Closing the rear of an 80 mm square servo motor, this part holds the floating rear bearing and carries the encoder and its cover. From the housing joint, z to the rear, it enters a 75.4 mm bore with an O-ring, meets M4 threads on an 83 mm circle at 57.5 degrees and a 3 mm dowel at 32.5 degrees, and seats a 35 x 11 mm bearing at z = -8.5 to 2.5 with 1.5 mm behind it for a wave washer; the winding's circuit board leaves a 42.4 mm opening round the bearing, and a 13 x 4.6 mm socket passes at radius 23.3, 270 degrees. The shaft's end passes through the middle, with the encoder's 11.8 mm hub on it. At z = 12 the encoder needs a 24 mm bore and M2.5 threads at radius 18, 0 and 165 degrees, and two earth lugs M3 threads at radius 18.5, 200 and 308 degrees; the 58 mm cover bore sits at z = 8, with M3 screws on a 71 mm circle at 45 degrees. Loads are 120 N radial and 152 N axial; 20,000 a year.

So many pads, bosses and seats on one plate suit die casting in A380, with the fits and mating faces turned.

From the front, one setting cuts the spigot and the bearing seat, so the bearing is centred in the housing. The seat is 35.01 mm, a sliding fit, because the bearing must follow its wave washer. The washer's floor is the inner face of a 4 mm web.

The winding's circuit board limits the boss to 40.5 mm across. That leaves 2.75 mm of wall round the bearing and about 1 mm of air outside it. Six ribs tie the boss to the spigot.

From the rear, a second setting cuts the cover's register and the encoder's 24 mm bore on one axis. Cast pads bring the encoder and earth screws up to the same level as the encoder's seat. All threads are blind, so nothing leaks past the screws into the motor. The socket's window has 0.3 mm of room all round.

CAD program (CadQuery, mm):

```python
"""Rear shield 80."""

from math import cos, radians, sin, tan
import cadquery as cq

STOCK = 0.5  # on each machined face of a die casting
DRAFT_OUT = 1.5
DRAFT_IN = 3
CAST_FILLET = 0.7
LEAD_IN = 0.3
BEARING_SLIDE = 0.01  # the floating bearing's seat, H6
SPIGOT_PLAY, COVER_PLAY = 0.03, 0.15  # the shields centre the rotor; the cover only has to find its O-ring
GLAND_DEPTH = 1.2
GLAND_WIDTH = 2
PITCH = {2: 0.4, 2.5: 0.45, 3: 0.5, 4: 0.7}
CLEARANCE = {2: 2.4, 2.5: 2.9, 3: 3.4, 4: 4.5}
BEARINGS = {6204: (20, 47, 14, 28.6), 6202: (15, 35, 11, 21.4), 6001: (12, 28, 8, 17.1)}  # bore, outside, width, inner ring
DOWEL_SOCKET = 3.2
DOWEL_DRILL = 2.8
DOWEL_LOOSE = 3.1
MOUTH = 0.2  # chamfer of tapped and reamed holes
RIB_ROUND = 0.9
TIE_ANGLE = 45 + 12.5
POCKET_ANGLE = 90 - TIE_ANGLE  # coring pockets and the dowels lie opposite the tie screws
WEB, REAR_WEB, RIB = 3, 4, 2.5
WAVE_GAP = 1.5
PHASE_ANGLE = 270
PHASE_PLAY = 0.3
PHASE_LENGTH = 13
PHASE_WIDTH = 4.6
SEAT_Z, SEAT_D, SEAT_BORE, SEAT_PAD = 4, 29.5, 24, 6.5
WING_R, WING_T, WING_SCREW, WING_SCREW_LENGTH = 18, 2, 2.5, 6
WING_ANGLES = (0, 165)  # not opposite, so that the encoder fits one way only
EARTH_R, EARTH_SCREW, EARTH_SCREW_LENGTH = 18.5, 3, 5
EARTH_ANGLES = (200, 308)  # the protective earth, and the braid of the encoder cable
LUG_T = 0.8
COVER_FLANGE = 3.5
COVER_SCREW_LENGTH = 8

# Front shield
TIE_CIRCLE, TIE_D = 83, 4
REAR_BEARING = 6202
POCKET_D = 5

# Housing and rear shield
SIDE = 80
LENGTH, REAR_T = 125, 8
BAND, NOTCH = 26.5, 30
STATOR_D = 75
REAR_BORE = STATOR_D + 0.4
SPIGOT, SPIGOT_WALL = 5, 4.2
REAR_BOSS_D, PASSAGE_D = 40.5, 16
PHASE_R = 23.3

# Encoder cover
COVER_BORE = 58
COVER_SPIGOT_BORE, COVER_CIRCLE, COVER_SCREW = 54, 71, 3

# What follows from them
_, REAR_SEAT_D, REAR_WIDTH, _ = BEARINGS[REAR_BEARING]
JOINT_Z = LENGTH - REAR_T
WAVE_Z = LENGTH - REAR_WEB - WAVE_GAP
REAR_BEARING_Z = WAVE_Z - REAR_WIDTH


def lean(height, angle):
    return height * tan(radians(angle))


def polar(radius, angle):
    return radius * cos(radians(angle)), radius * sin(radians(angle))


def polygon(points):
    return cq.Sketch().face(cq.Wire.makePolygon([cq.Vector(*point) for point in points], close=True))


def round_corners(section, corners, radius):
    for corner in corners:
        section = section.reset().vertices(cq.selectors.NearestToPointSelector((*corner, 0))).fillet(radius)
    return section


def turned(points, rounded=(), radius=CAST_FILLET):
    """A half section revolved about z, through (r, z) points; the corners at the listed points are rounded."""
    section = round_corners(polygon(points), rounded, radius)
    return cq.Workplane("XZ").placeSketch(section).revolve(360, (0, 0, 0), (0, 1, 0))


def tap_depths(d, engaged):
    """Depth of the thread and of its core hole, for a screw that goes in so far."""
    thread = round(engaged + 1.5 * PITCH[d], 1)
    return thread, round(thread + 2 * PITCH[d], 1)


def tapped_hole(d, engaged):
    """A blind thread that goes down from z = 0, with its core hole and drill point."""
    thread, drilled = tap_depths(d, engaged)
    core = (d - PITCH[d]) / 2
    return turned([(0, 0), (d / 2 + MOUTH, 0), (d / 2, -MOUTH), (d / 2, -thread), (core, -thread), (core, -drilled), (0, -drilled - lean(core, 20))])


def reamed_hole(d, depth):
    """A blind dowel hole that goes down from z = 0, with its pilot hole and drill point."""
    pilot = DOWEL_DRILL / 2
    return turned([(0, 0), (d / 2 + MOUTH, 0), (d / 2, -MOUTH), (d / 2, -depth), (pilot, -depth), (pilot, -depth - 0.8), (0, -depth - 0.8 - lean(pilot, 20))])


def spigot_outline(bore, way):
    """The turned spigot that enters a bore of the housing, from the joint face at z = 0 to its tip, with its O-ring groove."""
    r, floor, land = (bore - SPIGOT_PLAY) / 2, bore / 2 - GLAND_DEPTH, (SPIGOT - GLAND_WIDTH) / 2
    points = [(r, 0), (r, land), (floor, land), (floor, land + GLAND_WIDTH), (r, land + GLAND_WIDTH), (r, SPIGOT - LEAD_IN), (r - LEAD_IN, SPIGOT)]
    return [(radius, way * z) for radius, z in points]


def body_outline():
    """The square of the frame, its corners notched for the heads of the mounting bolts."""
    half = SIDE / 2
    quarter = [(half, BAND), (NOTCH, BAND), (BAND, NOTCH), (BAND, half)]
    points = []
    for _ in range(4):
        points += quarter
        quarter = [(-y, x) for x, y in quarter]
    return polygon(points).vertices().fillet(CAST_FILLET)


def cast_rib(start, end, width, floor, top):
    """Along +x between two radii, from the level floor to the level top: drafted, rounded, and blended into its floor."""
    way, root = (1 if top > floor else -1), width / 2 + 0.15
    foot, crest = floor - 0.05 * way, root - lean(abs(top - floor), DRAFT_IN)
    side = [(root + 1, foot - way), (root + 1, foot), (root, foot), (crest, top)]
    section = polygon([*[(-y, z) for y, z in side], *reversed(side)])
    section = round_corners(section, [(-crest, top), (crest, top)], RIB_ROUND)
    section = round_corners(section, [(-root, foot), (root, foot)], CAST_FILLET)
    return cq.Workplane("YZ", origin=(start, 0, 0)).placeSketch(section).extrude(end - start)


def rear_shield_casting():
    """z = 0 is the joint with the housing. Only its rim shows."""
    tip, floor, back, top = -SPIGOT - STOCK, REAR_T - REAR_WEB, REAR_T + STOCK, REAR_T + SEAT_Z + STOCK
    spigot, hollow, boss_end = REAR_BORE / 2 + STOCK, REAR_BORE / 2 - SPIGOT_WALL, REAR_BEARING_Z - JOINT_Z - 2 * STOCK
    seat, passage, rim = REAR_SEAT_D / 2 - STOCK, PASSAGE_D / 2, COVER_BORE / 2 + STOCK
    rise = lean(SEAT_Z, DRAFT_IN)
    room = [(REAR_BOSS_D / 2 + lean(floor - boss_end, DRAFT_OUT), floor), (hollow - lean(floor - tip, DRAFT_IN), floor)]
    channel = [(COVER_SPIGOT_BORE / 2, REAR_T), (SEAT_D / 2 + rise, REAR_T)]
    seat_root, spigot_root = (seat + 0.2 - lean(floor - boss_end, DRAFT_OUT), floor - STOCK), (spigot + lean(SPIGOT, DRAFT_IN), -STOCK)
    rim_root, well_root = (rim + rise, back), (SEAT_BORE / 2 - STOCK - rise, REAR_T)

    casting = cq.Workplane("XY", origin=(0, 0, -STOCK)).placeSketch(body_outline()).extrude(back + STOCK, taper=DRAFT_OUT)
    casting = casting.cut(cq.Workplane("XY").circle(hollow + 1).extrude(2 * back, both=True))
    casting = casting.union(turned([
        (passage, floor - STOCK), seat_root, (seat + 0.2, boss_end), (REAR_BOSS_D / 2, boss_end), *room, (hollow, tip), (spigot, tip), spigot_root,
        (spigot + 1.1, -STOCK), (hollow + 2, back), rim_root, (rim, top), (COVER_SPIGOT_BORE / 2 + rise, top), *channel, (SEAT_D / 2, top),
        (SEAT_BORE / 2 - STOCK, top), well_root, (passage + rise, REAR_T)], [*room, *channel, seat_root, spigot_root, rim_root, well_root]))

    rib = cast_rib(REAR_BOSS_D / 2 - 1, hollow + 1, RIB, floor, -STOCK)
    for k in range(6):
        casting = casting.union(rib.rotate((0, 0, 0), (0, 0, 1), 60 * k))

    # pads for the encoder's wings and the earth lugs
    pad = (
        cq.Workplane("XY", origin=(0, 0, REAR_T))
        .center((SEAT_D + COVER_SPIGOT_BORE) / 4, 0)
        .rect((COVER_SPIGOT_BORE - SEAT_D) / 2 + 2, SEAT_PAD)
        .extrude(top - REAR_T, taper=DRAFT_IN)
    )
    for angle in (*WING_ANGLES, *EARTH_ANGLES):
        casting = casting.union(pad.rotate((0, 0, 0), (0, 0, 1), angle))

    # coring pockets; the fourth place takes the dowel
    pockets = (
        cq.Workplane("XY", origin=(0, 0, -STOCK))
        .polarArray(TIE_CIRCLE / 2, POCKET_ANGLE + 90, 180, 3)
        .circle(POCKET_D / 2)
        .extrude(REAR_T - WEB + STOCK, taper=DRAFT_IN)
    )
    return casting.cut(pockets)


def rear_seat_outline():
    """As bored from the front: the floating bearing's seat, down to the wave washer's floor."""
    r, end, floor = (REAR_SEAT_D + BEARING_SLIDE) / 2, REAR_BEARING_Z - JOINT_Z - STOCK, REAR_T - REAR_WEB
    return [(r + LEAD_IN, end), (r, end + LEAD_IN), (r, floor), (PASSAGE_D / 2 - 1, floor)]


def rear_back_outline():
    """As turned, from the corner in to the encoder's seat: the cover's face and spigot."""
    r, top = (COVER_BORE - COVER_PLAY) / 2, REAR_T + SEAT_Z
    return [(0.62 * SIDE, REAR_T), (r, REAR_T), (r, top - LEAD_IN), (r - LEAD_IN, top), (SEAT_BORE / 2 - 1, top)]


def encoder_seat_outline():
    r, top = SEAT_BORE / 2, REAR_T + SEAT_Z
    return [(r + LEAD_IN, top), (r, top - LEAD_IN), (r, REAR_T + 1), (r - 1, REAR_T + 1)]


spigot, seat, back, centring = spigot_outline(REAR_BORE, -1), rear_seat_outline(), rear_back_outline(), encoder_seat_outline()
far, inner, top, end = back[0][0], REAR_BORE / 2 - SPIGOT_WALL - 1, back[-1][1], seat[0][1]

shield = rear_shield_casting()
shield = shield.cut(turned([(far, 0), *spigot, (inner, -SPIGOT), (inner, end), *seat, (0, seat[-1][1]), (0, end - 2), (far, end - 2)]))
shield = shield.cut(turned([*back[:-1], *centring, (0, centring[-1][1]), (0, top + 2), (far, top + 2)]))

shield = shield.cut(
    cq.Workplane("XY")
    .polarArray(TIE_CIRCLE / 2, TIE_ANGLE, 360, 4)
    .circle(CLEARANCE[TIE_D] / 2)
    .extrude(2 * REAR_T, both=True)
)

dowel_hole = reamed_hole(DOWEL_LOOSE, DOWEL_SOCKET).rotate((0, 0, 0), (0, 1, 0), 180)
shield = shield.cut(dowel_hole.translate((*polar(TIE_CIRCLE / 2, POCKET_ANGLE), 0)))

# window for the phase socket
shield = shield.cut(
    cq.Workplane("XY", origin=(0, 0, top))
    .center(*polar(PHASE_R, PHASE_ANGLE))
    .slot2D(PHASE_LENGTH + 2 * PHASE_PLAY, PHASE_WIDTH + 2 * PHASE_PLAY, PHASE_ANGLE + 90)
    .extrude(-SEAT_Z - REAR_WEB - 1)
)

cover_hole = tapped_hole(COVER_SCREW, COVER_SCREW_LENGTH - COVER_FLANGE)
for angle in (45, 135, 225, 315):
    shield = shield.cut(cover_hole.translate((*polar(COVER_CIRCLE / 2, angle), REAR_T)))

wing_hole = tapped_hole(WING_SCREW, WING_SCREW_LENGTH - WING_T)
for angle in WING_ANGLES:
    shield = shield.cut(wing_hole.translate((*polar(WING_R, angle), top)))

earth_hole = tapped_hole(EARTH_SCREW, EARTH_SCREW_LENGTH - LUG_T)
for angle in EARTH_ANGLES:
    shield = shield.cut(earth_hole.translate((*polar(EARTH_R, angle), top)))

result = shield
```
